Under the lower mica spacer of a power tube, the control grid's rod has to be joined to its supply wire. Take the rod's axis and the spacer's underside as datums.

- Rod: copper, 1.0 mm across, reaching 3.2 mm below the spacer.
- Supply wire: 0.8 mm across, parallel to the rod, 5.5 mm away, ending 0.1 mm below the spacer.
- A screen rod, 0.8 mm across and at up to 500 V, stands 1.6 mm along the line from rod to wire and 0.8 mm to one side of it. Keep at least 0.5 mm clear.
- In a knock, the grid and its cooling fins can pull with 0.7 N along the rod.
- Joints are spot welds made with tweezers.
- It works in vacuum, and 200,000 are needed a year.

A straight piece of flat strip is enough, because it can lie against the sides of both rod and wire. Laid on the side away from the screen rod, it clears that rod by 0.9 mm with no bend.

The ribbon is 304, sheared to 6.4 mm. It spans the 5.5 mm between centres and runs on 0.4 to 0.5 mm past each, so both welds sit on full metal. It stands on edge, 1.2 mm high and 0.2 mm thick, which puts its stiff direction along the rod: 0.7 N × 5.5 mm / 0.048 mm³ is about 80 MPa, well below the yield of annealed 304. Laid flat, the same strip would see six times that. At 0.2 mm it is still thin enough to weld with tweezers.

The part in OpenSCAD (millimetres):

```openscad
/*
Grid ribbon.

The origin is the top corner at the rod's end: 0.4 mm beyond the rod's axis, 0.5 mm to its side and 0.1 mm below the spacer.
x runs toward the supply wire and z up; the face y = 0 lies against rod and wire.
*/

$fn = 96;

grid_ribbon = [6.4, 0.2, 1.2];

module ribbon() {
    translate([0, 0, -grid_ribbon[2]])
        cube(grid_ribbon);
}

ribbon();
```
